- Keeps drips and dust off a circuit board, while two light sensors and a pilot lamp behind it still see out.
- Datum: u across and v up a sloping front panel, from the panel's centre. The pane goes against the panel's back.
- The panel's sensor window is an L: u 47.5 to 63.5 over v ±21, and u 47.5 to 109 over v −21 to −6; a 7 mm peephole is at (129, −14).
- Two M4 screws come through the panel at (73, 1) and (99, 1).
- The sheet under the panel has an opening from u 41 to 140 and v ±24, and is 3 mm thick. The pane must lie inside it.
- Knocks from loads and tools can reach it through the window.
- Two in each cart, 600 a year.

The window is open to knocks, so the pane is polycarbonate, which is clear and doesn't shatter as glass or acrylic would. It is a flat piece, milled from 2 mm sheet, as a laser would char and yellow the edges of polycarbonate. It is thin enough to lie wholly within the opening of the 3 mm sheet beneath.

One pane covers both the window and the peephole: it runs from u 43 to 138 and is 46 high. That leaves 2 mm to the opening on the left and right, and 1 mm above and below. It overlaps the window by 4.5 mm on the left, but by only 2 mm above and below, as the opening allows hardly more. Screws alone wouldn't seal so narrow a rim, so the pane is also bonded to the panel.

The two holes are 4.5 for M4, which leaves a little play for lining up. They lie in the metal above the window's lower part, clear of both sensors' views. The corners have a radius of 2.

The model, in CadQuery:

```python
"""Sensor pane."""

import cadquery as cq

TRAY_W = 46
PANE_SCREWS = [(73, 1), (99, 1)]
PANE_X = (43, 138)
PANE_T = 2

result = (
    cq.Workplane("XY")
    .center(sum(PANE_X) / 2, 0)
    .rect(PANE_X[1] - PANE_X[0], TRAY_W)
    .extrude(PANE_T)
    .edges("|Z")
    .fillet(2)
    .faces(">Z")
    .workplane(origin=(0, 0, PANE_T))
    .pushPoints(PANE_SCREWS)
    .hole(4.5)
)
```
